- Carries a camera hood beside the top of a mast, on a robot that judges distance with two such cameras. The hood must not sag or turn.
- Mast: 30 mm square slotted profile, slot 8, which takes M5 nuts. Its top is 1 mm below the hood's base plate.
- Base plate: flat underside, two M4 threads 50 mm apart, 42 mm out from the mast's axis.
- Load: about 0.8 kg, centred some 45 mm out from the mast's axis; allow three times its weight for jolts.
- Fitted and aligned from the outside of the mast.
- 40 a year, indoors.

An angle does the job: one leg flat on the mast's outer face, the other under the base plate. It is 3 mm 5052 sheet, laser-cut, folded once and anodised.

At three times its weight the hood pulls with 24 N, about 30 mm from the bend. That is 700 N mm on 114 mm³, or 6 MPa. Under that pull the hood sinks by about 0.1 mm, even if only the 30 mm of the upright leg's width that lies on the mast is counted above the upper screw, so the bracket stays stiff. The width of 76 mm leaves 13 mm beyond the centre of each of the two M4 holes.

The upright leg is 92 mm long and has two M5 holes, 45 mm apart, on the mast's slot. Two screws that far apart stop the hood from tipping, and the flat face on the mast keeps it square. The slot lets the height be set before tightening. The level leg reaches 60 mm out from the mast's axis, 18 mm past its screws.

The model, in FreeCAD:

```python
"""Head bracket. y runs outward from the mast's axis, and z = 0 is the top of the hood's base plate; BASE_T is the thickness of that plate and of this sheet."""

import math
import FreeCAD as App
import Part
from FreeCAD import Vector

CLEAR = {2.5: 2.9, 3: 3.4, 4: 4.5, 5: 5.5, 6: 6.6, 8: 9}  # ISO 273 medium
BASE_T = 3
HEAD_SCREWS, HEAD_DROP = [(-25, 42), (25, 42)], (22, 67)
Y = Vector(0, 1, 0)
Z = Vector(0, 0, 1)


def drill(d, depth, points, way):
    """Holes from points on a face, where way points out of it."""
    return [Part.makeCylinder(d / 2, depth, p, -way) for p in points]


def folded(x, y0, y1, z0, z1, t, r):
    """Section at x of a bent sheet, t thick with inside radius r, whose outer faces meet at y0 and z1."""
    radius = r + t
    cy, cz = y0 + radius, z1 - radius
    k = math.sqrt(0.5)

    def bend(rad):
        return Part.Arc(Vector(x, cy, cz + rad), Vector(x, cy - rad * k, cz + rad * k), Vector(x, cy - rad, cz)).toShape()

    def line(a, b):
        return Part.LineSegment(Vector(x, *a), Vector(x, *b)).toShape()

    return Part.Face(Part.Wire([
        line((y1, z1), (cy, z1)),
        bend(radius),
        line((y0, cz), (y0, z0)),
        line((y0, z0), (y0 + t, z0)),
        line((y0 + t, z0), (y0 + t, cz)),
        bend(r),
        line((cy, z1 - t), (y1, z1 - t)),
        line((y1, z1 - t), (y1, z1)),
    ]))


p = folded(-38, 15, 60, -95, -BASE_T, BASE_T, BASE_T).extrude(Vector(76, 0, 0))
p = p.cut(drill(CLEAR[4], BASE_T, [Vector(x, y, -BASE_T) for x, y in HEAD_SCREWS], Z))
p = p.cut(drill(CLEAR[5], BASE_T, [Vector(0, 15, -z) for z in HEAD_DROP], -Y))

result = p
Part.show(result)
```
